A 1.5 kg camera gimbal hangs from this part, which itself rests on four soft dampers so that rotor vibration does not reach the picture. From its centre, the dampers, 14 mm across with M3 threads, stand under it at (±29, ±36) mm; the gimbal's motor hangs below on four M3 screws at 45° on a 20 mm circle, through a spacer with a 44 mm wide top, and its cables come up the middle in an 11 mm grommet. The drone's belly is 7 mm above the part's underside and must not be touched, a parachute opening gives 10 g, and 50 are needed a year.

The belly leaves 7 mm for plate, screw heads and swing, so the part is a flat 2 mm sheet of 6061. Button heads rise 1.65 mm above it, which leaves 3.35 mm of free movement.

At 10 g the gimbal pulls with 147 N, or 37 N at each damper. The spacer lies under the plate and cannot hold it down, so the plate bends from the motor's screws, which along its length lie 29 mm inside the dampers. Beside the middle hole 61 mm of its width remain, and the two dampers at one end give 2 × 37 N × 29 mm = 2146 N·mm / 41 mm³ = 52 MPa. Even three times that at the edge of a hole, 156 MPa, stays below the 240 MPa at which 6061-T6 yields.

The outline is 72 × 86 mm with 7 mm corner radii, so it just covers the dampers. All eight screw holes are 3.4 mm, and the middle hole is 11 mm for the grommet. Everything lies in one plane, so laser cutting makes it complete; deburring and anodising follow.

The model, in FreeCAD:

```python
"""Floating plate."""

import math
import FreeCAD as App
import Part
from FreeCAD import Vector

CLEAR = {2.2: 2.5, 2.5: 2.9, 2.9: 3.3, 3: 3.4, 4: 4.5, 5: 5.5}


def sin(degrees):
    return math.sin(math.radians(degrees))


def cos(degrees):
    return math.cos(math.radians(degrees))


def turned(u, v, angle):
    return u * cos(angle) - v * sin(angle), u * sin(angle) + v * cos(angle)


def four(u, v):
    return [(u, v), (-u, v), (-u, -v), (u, -v)]


def ring(radius, angles):
    return [turned(radius, 0, a) for a in angles]


THIN_PLATE = 2
GIMBAL_DAMPERS = four(29, 36)
FLOAT_PLATE = (72, 86)
GM_BORE = 11
GM_SCREWS = ring(10, (45, 135, 225, 315))


def holes(spots, d):
    return [Part.makeCylinder(d / 2, THIN_PLATE + 2, Vector(x, y, -1)) for x, y in spots]


width, length = FLOAT_PLATE
plate = Part.makeBox(width, length, THIN_PLATE, Vector(-width / 2, -length / 2, 0))
corners = [e for e in plate.Edges if e.BoundBox.ZLength > THIN_PLATE / 2]
plate = plate.makeFillet(7, corners)
plate = plate.cut(holes(GIMBAL_DAMPERS + GM_SCREWS, CLEAR[3]) + holes([(0, 0)], GM_BORE))

result = plate
Part.show(result)
```
